Under the head of a concrete crusher two hose fittings point down, and broken concrete falls past them. This part keeps rubble off them from one side.

- Datum: the head's underside, at its middle.
- The head is 136 mm wide. The crusher's side plates lie against its sides and run down past this part, which must fit between them.
- The fittings sit at the middle of that width, 19 mm across, and reach 37.5 mm down.
- It screws to the face of a 20 mm square bar fixed directly under the head: two M5 threads at ±28 mm, 10 mm down.
- Hoses loop out below it, so it should hang no lower than 70 mm.
- Wet, abrasive dust; swapped when bent. 150 a year.

A flat plate in front of the fittings is enough, and it is the cheapest thing to replace. It is laser-cut from 3 mm S235, which dents under a stone and doesn't crack, and can be hammered straight.

The plate is 132 mm wide, which leaves 2 mm to the side plate on each side; the side plates take the side knocks. Its top edge stays 1 mm below the head, and the plate so seats on the bar alone. The lower edge slopes, from 62 mm down at one side to 20 at the other. At the middle it hangs 41 mm down, and covers the 37.5 mm fittings.

Two 5.5 mm holes at ±28 mm take the M5 screws. The lower corners are rounded to 5 mm and the edges tumbled, because hoses move close by. Zinc plating protects it.

The model, in FreeCAD:

```python
"""Hose shield. Keeps rubble off the hose ends under the head block.

The origin lies on the bar's face, midway between the screws and 10 mm below the head's underside. X runs across the head, Y up, and Z away from the bar.
"""

import FreeCAD as App
import Part
from FreeCAD import Vector

BLOCK_W = 136
SHIELD_T = 3
SHIELD_BAR = 20
SHIELD_SCREW_XS = (-28, 28)
CLEAR = {3: 3.4, 4: 4.5, 5: 5.5, 6: 6.6, 8: 9, 10: 11, 12: 13.5}

half = BLOCK_W / 2 - 2
corners = [
    Vector(-half, SHIELD_BAR / 2 - 1, 0),
    Vector(-half, -52, 0),
    Vector(half, -SHIELD_BAR / 2, 0),
    Vector(half, SHIELD_BAR / 2 - 1, 0),
]
shield = Part.Face(Part.makePolygon(corners + corners[:1])).extrude(Vector(0, 0, SHIELD_T))

# The two lower corners are rounded
lower = [e for e in shield.Edges if e.BoundBox.ZLength > SHIELD_T / 2 and e.CenterOfMass.y < 0]
shield = shield.makeFillet(5, lower)

for x in SHIELD_SCREW_XS:
    shield = shield.cut(Part.makeCylinder(CLEAR[5] / 2, SHIELD_T + 2, Vector(x, 0, -1)))

result = shield
Part.show(result)
```
